This plate closes the underside of a demolition robot's outer boom section, a box between two side plates. u runs along the boom from its inner pivot, v toward its back.

- Side plates: 10 mm thick, 100 mm apart inside. Their lower edges turn at u 225, v -135 and at u 305, v -70, both rounded by 150 mm, and run on through u 790, v -45.
- A cylinder's eye, 70 mm across and 98 mm wide, turns between the sides about u 160, v -215 and needs free room.
- The tool pivot's boss, 70 mm in diameter, lies at u 895, v 0.
- Bending in the box: up to 29 kN m at u 305, where it is 154 mm deep.
- Both long edges need continuous 6 mm fillets, welded from outside.
- Struck by rubble from below.
- Make 30 a year.

At u 305 the sides alone would see 29 × 10⁶ × 77 / 6.1 × 10⁶ = 366 MPa, past the yield of S355. With an 8 mm plate here and another like it on top, the section's second moment rises to 12.1 × 10⁶ mm⁴ and the stress would fall to about 185 MPa if both carried over their full width.

The underside turns by 36° behind the cylinder's heel. I fold that corner rather than weld two strips, since a cross seam would sit where bending is high. The fold has no rib behind it, so the plate's middle bows there and leaves much of its load to the sides. If it carried nothing at the fold, the sides and the top plate would have 8.8 × 10⁶ mm⁴, and the sides' lower edges, 90 mm from the neutral axis, would see 29 × 10⁶ × 90 / (8.8 × 10⁶) = 297 MPa. That is still under the yield of 355 MPa, but the margin at the fold may be as small as 1.2, not the 1.9 that 185 MPa suggests. A second fold of 5° near the tool end brings the plate nearly level. Laser and press brake make it from one blank, 100 mm wide.

It keeps about 8 mm or more inside the sides' edges, narrowing to 7 mm at the tool end, which leaves the ledge for the fillets. It starts at u 229, 117 mm from the heel pin, so the cylinder's eye swings free, and ends at u 850, about 20 mm clear of the boss.

The model, in CadQuery:

```python
"""Boom three belly."""

import math
import cadquery as cq

BEND_R = {3: 5, 4: 8, 5: 10, 6: 14, 8: 18, 10: 24, 12: 30}  # inside bend radius for each thickness
BOOM_IN = 50
BOOM_WALL = 8
BOOM3_BELLY = [(225, -135), (305, -70), (790, -45)]
RECESS = 8  # of a box's top and bottom: the ledge for a fillet of 6


def outline(*corners):
    """A closed outline through corners (point, r), each rounded by r; the first is sharp."""
    start = corners[0][0]
    wire = cq.Workplane("XY").moveTo(start.x, start.y)
    for (a, _), (b, r), (c, _) in zip(corners, corners[1:], corners[2:] + corners[:1]):
        if r:
            before, after = (b - a).normalized(), (c - b).normalized()
            back = r * math.tan(before.getAngle(after) / 2)
            p, q = b - before * back, b + after * back
            wire = wire.lineTo(p.x, p.y).tangentArcPoint((q.x, q.y), relative=False)
        else:
            wire = wire.lineTo(b.x, b.y)
    return wire.close()


def strip(path, t):
    """The section of a folded plate: one face follows the path, and the thickness lies to its left."""
    spots = [cq.Vector(x, y, 0) for x, y in path]
    ways = [(b - a).normalized() for a, b in zip(spots, spots[1:])]
    near, far = [], []
    for spot, before, after in zip(spots, ways[:1] + ways, ways + ways[-1:]):
        turn = before.cross(after).z
        other = spot + cq.Vector(-before.y - after.y, before.x + after.x, 0) * (t / (1 + before.dot(after)))
        inside = BEND_R[t] if abs(turn) > 1e-9 else 0
        near.append((spot, inside + t * (turn > 1e-9)))
        far.append((other, inside + t * (turn < -1e-9)))
    return outline(*near, *far[::-1])


def folded_strip(path, t, half):
    """A box's top or bottom, folded along a path in the side view."""
    return strip(path, t).extrude(half, both=True)


(u0, v0), (u1, v1), (u2, v2) = BOOM3_BELLY

result = folded_strip(
    [(u0 + 4, v0 + 14), (u1 - 2, v1 + RECESS), (u2, v2 + RECESS), (u2 + 60, v2 + RECESS - 2)],
    BOOM_WALL,
    BOOM_IN,
)
```
